Design the cover over the motors in a robot's elbow; 200 a year. It keeps metal powder out, carries no arm load, and is in full view.

Datum: the elbow axis and the housing's flat rim, x toward the forearm, z up. Places are (x, z); heights are taken off the rim, along y. The rim's outline is about 415 × 450 mm. A 1 mm gap is kept there for a seal. M6 screws come through the rim from behind at (56, 261), (−150, 268), (−182, 96) and (−68, −127). Two pillars with M6 threads stand 100 mm high at (34, −92) and (12, 44).

Three 71 mm square motors reach up to 111 mm. A fourth, at (−35, −61), ends in a 66 mm round cap 118 mm up. In front stands a fixed nose of 80 mm radius, centred at rim level and z = 115, and an oil plug at (140, 126) must stay reachable. The plug sits in a closed gear chamber, which fills the cover to within 2 mm from x = 114 to the nose. Foam tape round the chamber, at x = 116 to 126, seals off the motors behind it. A bearing boss of 18 mm radius stands out of the chamber's front at y = 38, z = 174. Users want two M6 holes for their own equipment. Stay below 140 mm in height.

With no load to carry, the cover is a thin shell: 4.5 mm of sand-cast A356, one piece from the back of the elbow to the nose. Its front facet thins to 3.5 mm where it meets the upright front. Wide facets and a flat cheek at 122 mm clear the three square motors. The inside of that cheek is at 117.5 mm, too low for the fourth motor's cap, so a panel over it is raised to 126 mm and leaves 3.5 mm.

The shell is cast rim down, with its sides leaning so that the pattern draws. Four bosses inside the rim take the screws from behind, and none of those shows in front. They end 30 mm up with open room above, so the inside can't draw past them: a sand core forms it, and the bosses are loose pieces in the core's box. Over the pillars, two sunk seats carry the outer screws, so the large cheek is held in its middle too.

The mouth clears the nose and the bearing boss by 1.5 mm, and an 18 mm window opens on the oil plug. Both lie ahead of the foam tape, so powder that enters there stays outside the gear chamber and away from the motors. Two tapped bosses serve the user's equipment. Only rim, screw seats and holes are milled; then it is painted.

The model, in CadQuery:

```python
"""Elbow cover."""

import math
import cadquery as cq

PITCH = {3: 0.5, 4: 0.7, 5: 0.8, 6: 1, 8: 1.25, 10: 1.5, 12: 1.75}
CLEAR = {3: 3.4, 4: 4.5, 5: 5.5, 6: 6.6, 8: 9, 10: 11, 12: 13.5}


class Cut:
    """One kind of machined feature at its spots; out is 1 or -1, along y."""

    def __init__(self, kind, spots, out, d, depth):
        self.kind, self.spots, self.out, self.d, self.depth = kind, spots, out, d, depth


def polar(r, angle, centre=(0, 0)):
    return centre[0] + r * math.cos(math.radians(angle)), centre[1] + r * math.sin(math.radians(angle))


def oblong(x0, x1, y0, y1, r=0):
    return [(x0, y0, r), (x1, y0, r), (x1, y1, r), (x0, y1, r)]


def centres(a, b):
    (module, teeth_a), (_, teeth_b) = a, b
    return module * (teeth_a + teeth_b) / 2


ELBOW_RISE = 115
LAY_PINION, GEAR_4 = (1.25, 14), (1.25, 98)  # module, teeth
NOTCH_Z = 14  # under the gear chamber, ahead of the lobe that holds the fourth motor
ELBOW_OUTLINE = [(-164, 292, 40), (-196, 94, 40), (-178, 38, 14), (-150, 52, -5), (-112, -128, 60), (52, -168, 80), (114, -84, 50), (100, NOTCH_Z, -10), (224, 38, 40), (190, 262, 48)]
ELBOW_FRONT = (0, 0, 0, 0, 0, 0.1, 0.45, 0, 1, 0)  # how far each side draws back toward the nose
ELBOW_NEAR = [(88, 4, 22), (122, 27, 58)]  # y, inset, draw-back
ELBOW_EDGE, ELBOW_CORNER = 10, 14  # radius of the facets' edges; the least radius of a corner
ELBOW_PANEL = [(-130, 52, 16), (-94, -104, 30), (30, -134, 44), (66, -80, 30), (50, 44, 30), (14, 112, 16)]  # raised over the fourth motor's round cap
ELBOW_PAD = [(-183, 152, 6), (-192, 98, 6), (-168, 90, 6), (-158, 152, 6)]  # a shoulder on the cover's rear facet
COVER_WALL = 4.5
GASKET_T = 1
STEP_X = 157
CHAMBER_X = 180
NOSE_R = 80
AXIS_4 = (0, ELBOW_RISE)
LAY_ANGLE = 57
LAY_AT = polar(centres(LAY_PINION, GEAR_4), LAY_ANGLE, AXIS_4)
PILLARS, PILLAR_H = [(34, -92), (12, 44)], 100
RIM_SPOTS = [(56, 261), (-150, 268), (-182, 96), (-68, -127)]
RIM_TAPS = Cut("tap", [(x, GASKET_T, z) for x, z in RIM_SPOTS], -1, 6, 14)
PILLAR_FACES = Cut("face", [(x, PILLAR_H, z) for x, z in PILLARS], -1, 34, 4)
COVER_SEATS = Cut("face", [(x, PILLAR_H + 6, z) for x, z in PILLARS], 1, 14, 3)
PILLAR_HOLES = Cut("drill", COVER_SEATS.spots, 1, CLEAR[6], 6)
CHEEK_SCREWS = Cut("thread", [(x, ELBOW_NEAR[1][0], z) for x, z in ((-23, 235), (-5, 128))], 1, 6, 9)  # holes for the user's equipment, closed by screws
PLUG_WINDOW = Cut("face", [(140, 101, 126)], 1, 18, 20)  # in the cover


def corners(points):
    """Each corner (x, y) or (x, y, radius) of a closed outline as (start, middle, end) of its arc; a sharp one has no middle."""
    found = []
    for a, b, c in zip(points[-1:] + points[:-1], points, points[1:] + points[:1]):
        at, r = cq.Vector(b[0], b[1]), abs(b[2]) if len(b) > 2 else 0
        if not r:
            found.append((at, None, at))
            continue
        u = (cq.Vector(a[0], a[1]) - at).normalized()
        v = (cq.Vector(c[0], c[1]) - at).normalized()
        half, inward = math.acos(u.dot(v)) / 2, (u + v).normalized()
        centre = at + inward * (r / math.sin(half))
        found.append((at + u * (r / math.tan(half)), centre - inward * r, at + v * (r / math.tan(half))))
    return found


def outline(points, place):
    """An outline of lines and rounded corners, drawn on a workplane."""
    turns = corners(points)
    drawn = place.moveTo(turns[0][0].x, turns[0][0].y)
    for k, (start, middle, end) in enumerate(turns):
        if k:
            drawn = drawn.lineTo(start.x, start.y)
        if middle is not None:
            drawn = drawn.threePointArc(middle, end)
    return drawn.close()


def inset(points, by, extra=None):
    """An anticlockwise outline with each side moved in; a hollow corner has a negative radius, and extra moves single sides further."""
    sides = []
    for k, (a, b) in enumerate(zip(points, points[1:] + points[:1])):
        normal = cq.Vector(a[1] - b[1], b[0] - a[0]).normalized()
        sides.append((normal.x, normal.y, normal.x * a[0] + normal.y * a[1] + by + (extra[k] if extra else 0)))
    return [((c * e - b * f) / (a * e - b * d), (a * f - c * d) / (a * e - b * d), point[2] - by)
            for (a, b, c), (d, e, f), point in zip(sides[-1:] + sides[:-1], sides, points)]


def lofted(tiers):
    """The ruled solid through outlines (y, points) that lie across y."""
    wires = [outline(points, cq.Workplane("XZ", origin=(0, y, 0))).val() for y, points in tiers]
    return cq.Workplane(obj=cq.Solid.makeLoft(wires, True))


def spun(points, place):
    """The solid of revolution of an outline (radius, height) about the workplane's y."""
    return outline(points, place).revolve(360, (0, 0), (0, 1))


def cone(r0, y0, r1, y1, place):
    return spun([(0, y0), (r0, y0), (r1, y1), (0, y1)], place)


def about_y(x=0, z=0):
    return cq.Workplane("ZY", origin=(x, 0, z))


def cutter(cut):
    """The outline (radius, height) of what one machined feature takes away."""
    r, depth, point = cut.d / 2, cut.depth, math.tan(math.radians(20))
    if cut.kind == "face":
        return [(0, depth), (r, depth), (r, 0), (0, 0)]
    if cut.kind == "tap":
        core = r - PITCH[cut.d] / 2
        under = depth + 6 * (r - core)
        return [(0, 0), (r, 0), (r, -depth), (core, -depth), (core, -under), (0, -under - core * point)]
    return [(0, 0), (r, 0), (r, -depth), (0, -depth)]


def machine(part, *cuts):
    """Takes machined features out of a part."""
    for cut in cuts:
        for spot in cut.spots:
            place = cq.Workplane(cq.Plane(spot, (cut.out, 0, 0), (0, 0, 1)))
            part = part.cut(spun(cutter(cut), place), clean=False)
    return part


def elbow_half(wall=0, rim=0):
    """The elbow's skin on the near side of its parting, or with a wall the room inside: upright sides, a wide facet and a flat cheek."""
    (y1, in1, back1), (y2, in2, back2) = ELBOW_NEAR
    tiers = []
    for y, by, back in ((rim, wall, 0), (y1 - 0.3 * wall, in1 + wall, back1), (y2 - wall, in2 + 0.55 * wall, back2)):
        edge = inset(ELBOW_OUTLINE, by, [back * share for share in ELBOW_FRONT])
        radii = [max(r - by, ELBOW_CORNER - wall) if r > 0 else wall - r + by / 8 for _, _, r in ELBOW_OUTLINE]
        tiers.append((y, [(x, z, r) for (x, z, _), r in zip(edge, radii)]))
    return (
        lofted(tiers)
        .edges()
        .filter(lambda e: abs(e.startPoint().y - e.endPoint().y) < 0.01 and e.startPoint().y > 10)
        .fillet(ELBOW_EDGE - wall)
    )


def elbow_panel(tiers):
    return lofted([(y, inset(ELBOW_PANEL, by)) for y, by in tiers])


def elbow_cover_room():
    """The inside of the cover with its bosses, and the mouth that lies round the nose."""
    lay_y, lay_z = LAY_AT
    room = elbow_half(COVER_WALL, -3).union(elbow_panel([(104, 7), (117, 7.5), (126 - COVER_WALL, 12)]))
    for at in RIM_SPOTS:
        room = room.cut(spun([(0, -10), (10, -10), (10, 26, 8), (0, 30)], about_y(*at)), clean=False)
    for at in PILLARS:
        room = room.cut(cone(14, PILLAR_H - 2, 22, 124, about_y(*at)), clean=False)
    for x, y, z in CHEEK_SCREWS.spots:
        room = room.cut(cone(7, y - CHEEK_SCREWS.depth, 10, y, about_y(x, z)), clean=False)

    nose = cq.Workplane("YZ", origin=(STEP_X, *AXIS_4)).circle(NOSE_R + 1.5).extrude(240 - STEP_X)
    notch = outline(oblong(CHAMBER_X, 240, -20, 30, 8), cq.Workplane("XY", origin=(0, 0, NOTCH_Z))).extrude(60 - NOTCH_Z)
    lay = outline(
        oblong(-20, lay_y + 19.5, lay_z - 19.5, lay_z + 19.5, 19),
        cq.Workplane("YZ", origin=(CHAMBER_X - 12, 0, 0)),
    ).extrude(220 - (CHAMBER_X - 12))
    return room.union(nose).union(notch).union(lay)


def elbow_cover_skin():
    pad = lofted([(0, ELBOW_PAD), (110, inset(ELBOW_PAD, 110 * math.tan(math.radians(1.5))))])
    skin = elbow_half(0, -2).union(elbow_panel([(104, -0.5), (119, 0), (126, 8)])).union(pad)
    for at in PILLARS:
        skin = skin.cut(spun([(0, PILLAR_H + 8), (11, PILLAR_H + 8, 3), (17, 128), (0, 128)], about_y(*at)), clean=False)
    return skin


def make_elbow_cover():
    """One shell over motors and gear chamber, from the back of the elbow to its nose."""
    below = cq.Workplane("XZ", origin=(0, GASKET_T, 0)).rect(1400, 1400).extrude(50)
    cover = elbow_cover_skin().cut(elbow_cover_room(), clean=False).cut(below, clean=False)
    return machine(cover, PILLAR_FACES, RIM_TAPS, COVER_SEATS, PILLAR_HOLES, CHEEK_SCREWS, PLUG_WINDOW)


result = make_elbow_cover()
```
